In a robot's wrist, a motor and the reducer it drives sit on the same axis, one behind the other. This part holds them in line and fixes both to the wrist body.

Datum: the seat in the wrist body; forward is toward the tool.

- Wrist body: 84 mm bore, 3 mm deep in front of the seat, its mouth chamfered 1.2 mm for a 1 mm cord that seals on this part, eight M4 threads on a 76 mm circle, 14° to each side of four square directions.
- Motor, behind: flange face at 0, pilot 50 mm across and 3 mm long, four M4 on a 70 mm circle at 45°. It weighs 1.3 kg.
- Reducer, in front: 88 mm across, mounting face at 12 mm, pilot 60 mm across and 6 mm long. Its screws go through to the wrist body.
- The wrist turns in a 90 mm gap.
- Loads: 20 kg, 151 mm ahead of the seat; 73 N m about the axis.
- Grease inside, coolant outside. 800 a year.

A strain wave reducer wants its input well centred, so the motor's 50 mm bore and the reducer's 60 mm bore are turned in one chucking. That settles the process. Aluminium 6061 keeps weight off the end of the arm and cuts cleanly.

The ring is 12 mm thick, as motor and reducer demand. A spigot 3.2 mm long enters the wrist body's 3 mm bore, so the ring bears on the seat alone and its 88 mm shoulder stays 0.2 mm off the body's front. With both touching, the seat would be uncertain.

Eight clearance holes let the reducer's long screws clamp reducer, ring and body together, so the ring stays in compression and friction between the faces carries the 73 N m. The motor hangs from four M4 threads of its own, cut from behind and stopped before the front face.

An O-ring groove round the motor's pilot and a chamfer at the reducer's bore take 1 mm cords, which keep grease in. Coolant is stopped at the shoulder, which presses a third cord into the chamfer of the wrist body's bore. Sealing compound under the reducer's face and its screw heads keeps coolant out of the clearance holes.

CAD program (CadQuery, mm):

```python
"""J6 carrier. z points toward the tool, and the seat in the wrist body is at z = 44."""

import math
import cadquery as cq

PILOT_PLAY = 0.04  # comes off every spigot
PITCH = 0.7  # M4
CLEARANCE = 4.5  # M4
CORD_CHAMFER = 1.4
SMALL_GROOVE = (1.5, 0.75)  # width and depth for a cord in a face
MOTOR_FLANGE, MOTOR_PILOT, MOTOR_CIRCLE, MOTOR_SCREW = 7, 50, 70, 4
MOTOR_SCREW_LENGTH = 12
J6_PILOT = 60
J6_PILOT_L = 6
J6_D = 88
J6_SEAT = 56
J6_MOTOR_X = 44
WRIST_FRONT = 47
CARRIER_PILOT = 84
CARRIER_GAP = 0.2  # the J6 carrier is drawn onto the floor of its pilot, not onto the wrist's front
J6_GROOVE_D = 55


def polar(radius, angle):
    return radius * math.cos(math.radians(angle)), radius * math.sin(math.radians(angle))


def ring(diameter, count, start=0):
    return [polar(diameter / 2, start + 360 * k / count) for k in range(count)]


def turned(profile):
    """A solid turned about z from corners (diameter, z)."""
    return cq.Workplane("XZ").polyline([(d / 2, z) for d, z in profile]).close().revolve(360, (0, 0), (0, 1))


spigot = CARRIER_PILOT - PILOT_PLAY
outside = [
    (CARRIER_PILOT - 1, J6_MOTOR_X),
    (spigot, J6_MOTOR_X + 0.5),
    (spigot, WRIST_FRONT + CARRIER_GAP),
    (J6_D, WRIST_FRONT + CARRIER_GAP),
    (J6_D, J6_SEAT - 0.5),
    (J6_D - 1, J6_SEAT),
]
bore = [
    (MOTOR_PILOT + 1, J6_MOTOR_X),
    (MOTOR_PILOT, J6_MOTOR_X + 0.5),
    (MOTOR_PILOT, J6_SEAT - J6_PILOT_L - 0.5),
    (J6_PILOT, J6_SEAT - J6_PILOT_L - 0.5),
    (J6_PILOT, J6_SEAT - CORD_CHAMFER),
    (J6_PILOT + 2 * CORD_CHAMFER, J6_SEAT),
]

motor_face = cq.Workplane("XY", origin=(0, 0, J6_MOTOR_X))

wide, deep = SMALL_GROOVE
face_groove = motor_face.circle((J6_GROOVE_D + wide) / 2).circle((J6_GROOVE_D - wide) / 2).extrude(deep)

case_holes = (
    motor_face.pushPoints(ring(76, 4, 14) + ring(76, 4, -14))
    .circle(CLEARANCE / 2)
    .extrude(J6_SEAT - J6_MOTOR_X)
)

# Diameter and full depth of the drilled hole
thread_depth = math.ceil(MOTOR_SCREW_LENGTH - MOTOR_FLANGE + 2 * PITCH)
drill_d = round(MOTOR_SCREW - PITCH + 0.01, 1)
drill_depth = thread_depth + 2 * PITCH
tapped_hole = turned([
    (0, 0),
    (MOTOR_SCREW, 0),
    (MOTOR_SCREW, thread_depth),
    (drill_d, thread_depth),
    (drill_d, drill_depth),
    (0, drill_depth + 0.18 * drill_d),
])

carrier = turned(outside + bore[::-1]).cut(face_groove).cut(case_holes)
for x, y in ring(MOTOR_CIRCLE, 4, 45):
    carrier = carrier.cut(tapped_hole.translate((x, y, J6_MOTOR_X)))

result = carrier
```
